Design the inner half of a rear-wheel gearbox for a 45 kg radio-driven cooler. It carries the motor and gears, and also the rear axle.

Height runs outward from the face that lies on the body, and length from the axle. The 10 mm axle passes through at 0. Steel gear pins stand at 42 (8 mm), 74.5 and 98.5 (6 mm). Their gears start at heights 20.7, 14 and 8 and are 50.5, 36.4 and 28.3 mm across; the output gear on the axle is 68.1 mm across, from 28.4, and its 15.2 mm sleeve round the axle starts at 24.3. The motor at 117.3 is 36 mm across and points into the body, with a 13 mm boss and two M3 holes 25 apart. A cover meets the case at 22.5.

The body's 4.5 mm polyethylene skin has a 30 mm hole at the axle and 41.5 at the motor. The wheel puts 133 N on the axle, three times that on kerbs. Peak output is 8 N m. Wet wheel well; 4,000 a year.

Nylon 6 is tough, and its bores can serve as bearings on steel, so one injection moulding replaces a housing and its bushes.

The axle must not rest on the skin: 400 N on a 10 mm rod would press 400 / (10 × 4.5) = 9 MPa into polyethylene, which creeps. A ribbed spigot, 29.8 mm across at its root, enters the 30 mm hole and brings that down to 3 MPa. Together with the boss inside, it surrounds the axle with 32 mm of nylon.

The case also wants to turn about the axle. A collar round the motor enters the second hole and holds it with 8 / 0.117 = 68 N, so no screws go into the body. The wheel, which a split pin holds on the axle, keeps the case from sliding out.

Walls are 2.5 mm. Bosses hold the pins and end 0.3 mm below each gear. A 2 mm lip locates the cover, and six ears take its tapping screws from outside, clear of the gears.

The part in CadQuery (millimetres):

```python
"""Drive case."""

import math
import cadquery as cq

AXLE_D = 10
DRAFT, BORE_DRAFT, LEAD_IN = 1, 0.6, 0.4
MOTOR_D, MOTOR_BOSS_D, SCREW_D, SCREW_PITCH = 36, 13, 3, 25  # RS-550 face: boss 13, two M3 at 25
STAGES = [(1.5, 12, 44), (1.25, 13, 39), (1, 13, 35), (0.8, 13, 34)]  # module, pinion, wheel
PINS = (8, 6, 6)
END_R = 22.5
EARS = (0.1, 0.52, 0.94)
CASE_WALL = 2.5
CASE_SPLIT = 22.5
CASE_LIP = 2
GEAR_ZS = (28.4, 20.7, 14, 8)
GEAR_PLAY = 0.3
PIN_FIT = 1.015
SLEEVE_Z = 24.3
BOSS_Z = SLEEVE_Z - GEAR_PLAY
EAR_R = 3.2
EAR_OUT = 4.5
EAR_H = 13
PILOT = 2.3
COLLAR_H = 8
SPIGOT_HOLE, SPIGOT_RIBS = 30, 6  # the drive case's spigot spreads the rear axle's load over the skin


def slope(angle):
    return math.tan(math.radians(angle))


def turned(points):
    """A solid turned about z from an outline (r, z)."""
    return cq.Workplane("XZ").polyline(points).close().revolve(360, (0, 0), (0, 1))


def post(r, z0, z1, angle=DRAFT):
    """A round boss or core pin that has radius r at z1 and grows toward z0."""
    return turned([(0, z0), (r + abs(z1 - z0) * slope(angle), z0), (r, z1), (0, z1)])


def bore_side(d, mouth, end):
    """The side of a moulded hole, from its lead-in to where it has diameter d."""
    r = d / 2 + abs(end - mouth) * slope(BORE_DRAFT)
    return [(r + LEAD_IN, mouth), (r, mouth + math.copysign(LEAD_IN, end - mouth)), (d / 2, end)]


def core_pin(d, mouth, end):
    return turned([(0, mouth), *bore_side(d, mouth, end), (0, end)])


def waisted(d, z0, z1):
    """A moulded through hole whose two pins meet in its middle, where it has diameter d."""
    middle = (z0 + z1) / 2
    return turned([(0, z0), *bore_side(d, z0, middle), *bore_side(d, z1, middle)[1::-1], (0, z1)])


def tapered(points, z0, z1):
    """An outline at z0 that narrows by the draft on its way to z1."""
    return cq.Workplane("XY", origin=(0, 0, z0)).polyline(points).close().extrude(z1 - z0, taper=DRAFT)


def rectangle(x0, x1, y0, y1):
    return [(x0, y0), (x1, y0), (x1, y1), (x0, y1)]


def centres():
    """Where the output, the three cluster gears and the motor lie along x."""
    xs = [0]
    for module, pinion, wheel in STAGES:
        xs.append(xs[-1] + module * (pinion + wheel) / 2)
    return xs


*gear_xs, motor_x = centres()
head_r = STAGES[0][0] * STAGES[0][2] / 2 + 5
collar_d = math.ceil(MOTOR_D + 4.4) - 0.5
lip_z = CASE_SPLIT + CASE_LIP


def rim_points(fractions, out=0):
    """Points along both straight sides of a case, from the output to the motor."""
    drop = head_r - END_R
    lean = math.acos(drop / motor_x)
    points = []
    for f in fractions:
        r = head_r - f * drop + out
        x, y = f * motor_x + r * math.cos(lean), r * math.sin(lean)
        points += [(x, y), (x, -y)]
    return points


def case_outline(z, by):
    """The case's outline at height z, moved inward."""
    a, b, c, d = rim_points((0, 1), -by)
    return (
        cq.Workplane("XY", origin=(0, 0, z))
        .moveTo(*a)
        .threePointArc((by - head_r, 0), b)
        .lineTo(*d)
        .threePointArc((motor_x + END_R - by, 0), c)
        .close()
        .val()
    )


def case_form(z0, z1, by=0):
    """The case's outline at z0, moved inward, narrowing toward z1."""
    ends = [case_outline(z0, by), case_outline(z1, by + abs(z1 - z0) * slope(DRAFT))]
    return cq.Workplane(obj=cq.Solid.makeLoft(ends, True))


def axle_spigot():
    """Enters the body round the rear axle, which then runs in 32 of nylon and does not touch the skin."""
    r, boss_r = SPIGOT_HOLE / 2 - 0.1 - COLLAR_H * slope(DRAFT), AXLE_D / 2 + 2.5
    spigot = (
        post(r, 0, -COLLAR_H)
        .faces("<Z")
        .edges()
        .chamfer(LEAD_IN)
        .cut(post(r - 2, -COLLAR_H, 0))
        .union(post(boss_r, 0, -COLLAR_H))
    )
    rib = tapered(rectangle(boss_r - 1, r - 1, -0.8, 0.8), 0, 1 - COLLAR_H)
    for i in range(SPIGOT_RIBS):
        spigot = spigot.union(rib.rotate((0, 0, 0), (0, 0, 1), i * 360 / SPIGOT_RIBS))
    return spigot


case = case_form(CASE_SPLIT, 0).union(case_form(CASE_SPLIT, lip_z, CASE_WALL / 2 + 0.1))

# screw ears, each with a rib toward the case
ear = post(EAR_R - 0.2, CASE_SPLIT, CASE_SPLIT - EAR_H).union(
    tapered(rectangle(-1.2, 1.2, -EAR_OUT - 1.5, 0), CASE_SPLIT, CASE_SPLIT - EAR_H)
)
pilot = core_pin(PILOT - 0.1, CASE_SPLIT, CASE_SPLIT - EAR_H + 2)
for x, y in rim_points(EARS, EAR_OUT):
    turn = 0 if y > 0 else 180
    case = case.union(ear.rotate((0, 0, 0), (0, 0, 1), turn).translate((x, y, 0)))
    case = case.cut(pilot.translate((x, y, 0)))

case = case.cut(case_form(lip_z, CASE_WALL, CASE_WALL))

# bosses for the gear pins and the output's shaft
for x, z, d in zip(gear_xs[1:], GEAR_ZS[1:], PINS):
    case = case.union(post(d / 2 + 2, CASE_WALL, z - GEAR_PLAY).translate((x, 0, 0)))
    case = case.cut(core_pin(d * PIN_FIT, z - GEAR_PLAY, CASE_WALL).translate((x, 0, 0)))
case = (
    case.union(post(AXLE_D / 2 + 2.8, CASE_WALL, BOSS_Z))
    .union(axle_spigot())
    .cut(waisted(AXLE_D + 0.2, -COLLAR_H, BOSS_Z))
)

# motor seat; its collar enters the body and takes the reaction
motor_holes = (
    cq.Workplane("XY", origin=(motor_x, 0, -5))
    .circle(MOTOR_BOSS_D / 2 + 0.05)
    .pushPoints([(0, -SCREW_PITCH / 2), (0, SCREW_PITCH / 2)])
    .circle(SCREW_D / 2 + 0.1)
    .extrude(10)
)
case = (
    case.union(post(collar_d / 2 - COLLAR_H * slope(DRAFT), 0, -COLLAR_H).translate((motor_x, 0, 0)))
    .cut(post(MOTOR_D / 2 + 0.1, -COLLAR_H, 0).translate((motor_x, 0, 0)))
    .cut(motor_holes)
)

result = case
```
